Design the first compound gear of a micro servo's reduction. It spins freely on a fixed 1.2 mm steel pin at up to 7,000 rpm, reversing constantly, lightly greased. Heights are from its underside, in mm. A 9-tooth brass pinion drives it (module 0.2, 20°, shift +0.4) from 5.3 away, between −0.4 and 1.1. It drives a 35-tooth wheel (module 0.25, 20°, shift −0.35) 6 away, which lies between 1.05 and 1.85.

It rests on a pad at −0.05, with a plastic deck at −0.2 around that. The next gear on the pin starts at 2.1, and a fixed neck limits the radius to 4.7 up to height 0.7. At stall it carries 6.4 mN m. 100,000 a year.

Centre distances and mating teeth settle the counts: 53 − 9 = 44 teeth on the wheel and 48 − 35 = 13 on the pinion. The wheel comes out 9.04 mm across, 0.18 mm clear of the neck.

Speed is high and load is low, so I mould it in acetal, which runs well on steel. At stall the pinion's teeth carry 6.4/1.625 = 3.9 N over the 0.8 mm that mesh. With a form factor of 0.45 that is about 44 MPa at the root, against some 65.

The wheel is 0.8 mm thick and the whole gear 2.05 mm high, 0.05 short of its neighbour. A 1.23 mm bore gives 0.03 mm of play. The pinion's profile is shifted by +0.35, which keeps 13 teeth from being undercut.

Three pin gates fill the wheel evenly. They break off in wells 0.25 mm deep, so their stubs cannot touch the deck.

CAD program (CadQuery, mm):

```python
"""First gear."""

import math
import cadquery as cq

HIGH_SEAM = 15.8
PLAY = 0.05  # between this gear's top and the next gear on the pin
LEAD_IN = 0.3
PIN_D = 1.2
BACKLASH = 0.015  # comes off each tooth
WHEEL_1 = (0.2, 44, -0.4, 20, 0)
PINION_1 = (0.25, 13, 0.35, 20, 0)
FACE_1 = 0.8
FACE_2 = 0.8
DECK_GAP, WHEEL_GAP = 0.2, 0.25
GEAR_1_Z = HIGH_SEAM + DECK_GAP
GEAR_2_Z = GEAR_1_Z + FACE_1 + WHEEL_GAP
GEAR_3_Z = GEAR_2_Z + FACE_2 + WHEEL_GAP
BORE_PLAY = 0.03
GATES = 3
GATE_R = 3.2
WELL_D, WELL_DEPTH = 1.1, 0.25  # they tear off in wells, clear of the deck below


def polar(radius, angle):
    return radius * math.cos(angle), radius * math.sin(angle)


def tip_d(gear):
    module, teeth, shift, _, cut = gear
    return module * (teeth + 2 + 2 * shift) - 2 * cut


def gear_outline(gear, z=0):
    """Involute teeth with round roots at height z, with a tooth on +X."""
    module, teeth, shift, angle, cut = gear
    alpha, pitch = math.radians(angle), 2 * math.pi / teeth
    base, tip = module * teeth / 2 * math.cos(alpha), tip_d(gear) / 2
    root, working = tip + cut - 2.25 * module, tip + cut - 1.95 * module
    foot = max(base, working)
    middle = (foot + tip) / 2

    def half(radius):
        roll = math.acos(min(base / radius, 1))
        return (math.pi / 2 + 2 * shift * math.tan(alpha) - BACKLASH / module) / teeth + math.tan(alpha) - alpha - math.tan(roll) + roll

    outline = cq.Workplane("XY", origin=(0, 0, z)).moveTo(*polar(working, -half(foot)))
    for k in range(teeth):
        a = k * pitch
        if working < foot:
            outline = outline.lineTo(*polar(foot, a - half(foot)))
        outline = (
            outline.threePointArc(polar(middle, a - half(middle)), polar(tip, a - half(tip)))
            .threePointArc(polar(tip, a), polar(tip, a + half(tip)))
            .threePointArc(polar(middle, a + half(middle)), polar(foot, a + half(foot)))
        )
        if working < foot:
            outline = outline.lineTo(*polar(working, a + half(foot)))
        outline = outline.threePointArc(polar(root, a + pitch / 2), polar(working, a + pitch - half(foot)))
    return outline.close()


def gate_wells():
    """The wells of a wheel's pin gates, the first on -X."""
    well = cq.Solid.makeCone(WELL_D / 2, WELL_D / 2 - WELL_DEPTH / 2, WELL_DEPTH)
    return cq.Workplane("XY").polarArray(GATE_R, 180, 360, GATES).eachpoint(well)


wheel = WHEEL_1
face = FACE_1
pinion = PINION_1
height = GEAR_3_Z - PLAY - GEAR_1_Z
shaft_d = PIN_D

result = (
    gear_outline(wheel)
    .extrude(face)
    .union(gear_outline(pinion, face).extrude(height - face))
    .cut(cq.Workplane("XY").circle((shaft_d + BORE_PLAY) / 2).extrude(height))
    .faces("<Z")
    .edges(cq.selectors.NearestToPointSelector((0, 0, 0)))
    .chamfer(LEAD_IN / 2)
    .cut(gate_wells())
)
```
